A timber grapple hangs from its rotator by four bolts. This part receives them inside the frame and passes the load to the two side walls.

- Bolts: four M16 on a 152 mm square, centred on the rotator's axis. They come from above and reach 19 mm into the part.
- The rotator's shaft, 60 mm across, passes down through the middle.
- The frame's hood lies directly on top.
- The side walls' inner faces are 212 mm apart at the part's upper face, and lean outward by 12° going down.
- Load: 32 kN straight down and 1,100 N m of twist, both ways.
- The bolts can't be reached from below with a spanner.
- Mud and wet; 400 needed a year.

With no spanner below, the bolts need threads in the part itself. A 20 mm S355 plate gives M16 bolts their full 19 mm of engagement, and welds readily to the frame. It is laser-cut, then drilled and tapped in a jig.

The plate spans from wall to wall, so each wall takes 16 kN. The bolts stand 30 mm inside the walls. As a simple beam the plate sees 16 kN × 30 mm = 0.48 kN m. The weakest section is across the centre hole, where 139.5 mm of width remains: 139.5 × 20²/6 = 9,300 mm³, so 52 MPa. That leaves ample room for a tilted load.

The other side is 200 mm long, which keeps 16 mm of plate outside each bolt hole. The centre hole is 60.5 mm and clears the shaft by a quarter of a millimetre all round. The edges are cut square; against the leaning walls they leave a wedge-shaped gap underneath, open to the weld.

The part in CadQuery (millimetres):

```python
"""Rotator seat."""

from math import cos, radians, sin, tan
import cadquery as cq

FRAME_HALF, FRAME_TOP = 142, 238
SIDE_T, SIDE_CREASE, SIDE_LEAN, SIDE_BEND_R = 8, 95, 12, 18
HOOD_T = 10
PILOT_D = 60.5
BOLT_PITCH = 152
BOLT_D = 16
SEAT_L, SEAT_T, SEAT_R = 200, 20, 6                                             # it spans from side to side


def inside_half(up):
    """Half the room between the leaning sides at a height."""
    lean = radians(SIDE_LEAN)
    return FRAME_HALF - SIDE_T - SIDE_BEND_R * (1 - cos(lean)) - (up - SIDE_CREASE - SIDE_BEND_R * sin(lean)) * tan(lean)


result = (
    cq.Workplane("XY")
    .rect(SEAT_L, 2 * inside_half(FRAME_TOP - HOOD_T))
    .extrude(SEAT_T)
    .edges("|Z")
    .fillet(SEAT_R)
    .cut(cq.Workplane("XY").circle(PILOT_D / 2).extrude(SEAT_T))
    .cut(
        cq.Workplane("XY")
        .rarray(BOLT_PITCH, BOLT_PITCH, 2, 2)
        .circle(BOLT_D / 2)
        .extrude(SEAT_T)
    )
)
```
